Job: hold the outer ring of a motor's fixed bearing in its bracket, so that the shaft can take 490 N pushed inward.

Take the ring's rear face as datum. The ring is 85 outside, and its flat face runs from 73 to about 83. It stands 0.1 proud of the bracket's hub. Four M4 screws come through the bracket from the far side, on radius 49.7 at the four diagonals; their tips end 4 mm past the datum. A 55 mm shaft collar turns in the middle. The winding and its insulation start 7.5 mm past the datum at radius 51, and come as near as 3.9 mm at radius 70. It runs in still air at up to 100 C. Build rate is 6,000 a year.

The screws arrive from the other side with nothing behind them, so this piece has to be both clamp and nut. A flat steel ring does that: it is blanked and pierced from 4 mm S235 in one stroke, then drilled and tapped M4 in four places.

At 4 mm the threads use the full length of screw that comes through, one diameter, and each screw carries only 490 / 4 = 123 N of shaft load. The winding stays 3.5 away.

The bore is 76. It bears on the outer ring from there to 83, stays clear of the seal and leaves 10.5 to the turning collar. The outside is 110, which leaves 3.3 of metal beyond each thread. The screws have to pull the plate against the ring before it meets the hub, and 0.1 proud is too little for that. A bearing of this size may be up to 0.12 narrower than its nominal 19; its ring then lies 0.02 below the hub and stays loose. The bracket's designer is therefore asked, before any motor is built, to turn the hub's face 0.1 lower, to 18.8 above the floor of the bearing's seat, within 0.05 either way, so that the ring stands 0.03 to 0.25 proud. The plate itself stays flat.

CAD program (OpenSCAD, mm):

```openscad
// Bearing retainer.

$fn = 192;

diagonals = [45, 135, 225, 315];
retainer_d = 110;
retainer_bore = 76;
retainer_t = 4;
retainer_r = 49.7;
retainer_screw = 4;

linear_extrude(retainer_t)
    difference() {
        circle(d = retainer_d);
        circle(d = retainer_bore);
        for (a = diagonals)
            rotate(a)
                translate([retainer_r, 0])
                    circle(d = retainer_screw);
    }
```
